- At each side of a patient's seat, it ties three things together: the seat's steel pan, a socket tube for accessories below it, and a loop for the thigh strap above.
- Datum: x from the socket tube's rear end, z from the pan's underside.
- Pan: 8 mm thick, with a straight side edge from x = 25 to 155.
- Socket tube: 38 mm square, x = 0 to 130, z = −66 to −28, its outer face in line with the pan's edge. A 6 mm cross hole at x = 123 must stay open.
- Strap loop: two 8 mm legs at x = 50 and 150, ending at z = 28.
- The cushion's side is 1 mm inside the pan's edge. Outward, 20 mm is free.
- Load: 2 kN from the strap, upward or inward, 44 mm above the datum.
- 300 a year.

Pan edge and tube face lie in one plane, so a flat plate against both joins them without a bend. It is laser-cut from 8 mm S235, welded, and coated with the seat.

The top edge runs from x = 40 to 160. Its straight part covers both legs of the loop, which stand on the middle of the plate's thickness, so an upward pull does not bend it. An inward pull of 2 kN acts 36 mm above the pan's top: 72 N·m on a modulus of 120 × 8² / 6 = 1,280 mm³, or 56 MPa.

Below the pan the plate narrows to 72 mm, from x = 40 to 112. An edge at x = 120 would end 3 mm from the centre of the tube's 6 mm cross hole, which is right at the hole's rim: a weld bead on that edge, or a plate set slightly forward, would cover the hole. The front edge at x = 112 leaves 8 mm for the bead. The lower edge, at z = −59, stops 7 mm above the tube's underside and leaves a ledge for the weld. A slope joins the two widths at the front, with rounded corners where a leg may brush past.

CAD program (build123d, mm):

```python
"""Receiver bracket, drawn flat: x here is the brief's x + 285, y is the brief's z + 38, and the thickness runs along z."""

from build123d import *

PAN_Z = 38
PAN_T = 8
SIDE_RECEIVER_AT = (285, -9)
BRACKET_TOP = PAN_Z + 28
UP = (0, 0, 1)


def outline(points, r=0):
    """A face through corner points; a third number, or r, rounds the corner."""
    with BuildSketch() as shape:
        corners = [p[:2] for p in points]
        turning = sum(a[0] * b[1] - a[1] * b[0] for a, b in zip(corners, corners[1:] + corners[:1]))
        Polygon(*(corners if turning > 0 else corners[::-1]), align=None)
        for p in points:
            if radius := (p[2] if len(p) > 2 else r):
                fillet(shape.vertices().sort_by_distance((*p[:2], 0))[0], radius)
    return shape.sketch


def plate(points, t, r=0):
    extrude(outline(points, r), t, dir=UP)


def flat(points, t, r=0):
    with BuildPart() as piece:
        plate(points, t, r)
    return piece.part


x, z = SIDE_RECEIVER_AT

# The front edge, at x + 112, leaves 8 for a weld bead before the rim of the tube's cross hole
result = flat([(x + 40, BRACKET_TOP, 6), (x + 40, z - 12, 3), (x + 112, z - 12, 3), (x + 112, z + 22, 10), (x + 160, PAN_Z - 2, 6), (x + 160, BRACKET_TOP, 6)], PAN_T)
```
